The robot's face has two lit eyes, and each needs a clear front for the display behind it. The eye is an opening in a flat, 3 mm thick plastic shell. It is 180 mm wide. Its arched top is 378 mm high at a point 75 mm from the inner edge, and falls to 361 mm at the inner edge and 344 mm at the outer one. The outer lower corner has a 42 mm radius.

Inside, the shell is flat for 25 mm round the opening. The display, 192 x 384 mm and 480 g, is fixed to the window's back. Left and right eyes mirror each other. Sun and frost take the face from -20 to 60 °C, and rain must stay out. We need 60 a year.

The window sits behind the shell, so rain and knocks can't lift its edge. I cut it by laser from 3 mm cast acrylic, tinted grey so that the dark display disappears when it's off. Cast sheet comes off the laser with a clean edge.

The outline is the eye's own shape, grown by 18 mm all round to 216 x 414 mm. That stays on the 25 mm flat, gives a wide band for foam tape and backs all but the two outer corners of the display. The corners have 30 mm radii, and the outer lower one 60 mm.

There are no screw holes: acrylic tends to crack from them, and shell and window grow differently. Over 80 K that is about 0.8 mm in the height, 0.4 mm at each end, which soft tape can follow. The sheet is flat and has no front or back, so the same piece turned over fits the other eye.

The model, in OpenSCAD:

```openscad
/*
Eye window.

x counts from the middle of the face, 80 mm inward of the opening's inner edge, and y from the opening's lower edge.
*/

$fn = 96;

SKIN = 3;  // thickness of the sheet
EYE_X = 170;
EYE_W = 180;
EYE_H = 378;
EYE_BROW = 34;
WINDOW_LAP = 18;
eps = 0.01;

// Centre of the circle through three points.
function arc_centre(p, q, s) =
    let (b = q - p, c = s - p, bb = b * b, cc = c * c)
    p + [c.y * bb - b.y * cc, b.x * cc - c.x * bb] / (2 * cross(b, c));

// Points from p through q to s, counterclockwise, for an arc above its centre.
function arc_points(p, q, s, steps = $fn) =
    let (
        m = arc_centre(p, q, s),
        r = norm(p - m),
        a = atan2(p.y - m.y, p.x - m.x),
        b = atan2(s.y - m.y, s.x - m.x)
    )
    [for (i = [0:steps]) let (t = a + (b - a) * i / steps) m + r * [cos(t), sin(t)]];

// An eye on the face: arched at the top, lower at its outer edge, with a round outer foot.
module eye_outline(grow = 0, r = 5) {
    inner = EYE_X - EYE_W / 2 - grow;
    outer = EYE_X + EYE_W / 2 + grow;
    top = EYE_H + grow;
    foot = 42 + grow;

    difference() {
        offset(r = r) offset(delta = -r)
            polygon(concat(
                [[inner, -grow], [outer, -grow]],
                arc_points([outer, top - EYE_BROW], [EYE_X - 15, top], [inner, top - EYE_BROW / 2])
            ));

        // round outer foot
        translate([outer - foot, foot - grow])
            difference() {
                translate([0, -foot - eps]) square(foot + eps);
                circle(foot);
            }
    }
}

linear_extrude(SKIN, center = true)
    eye_outline(WINDOW_LAP, 30);
```
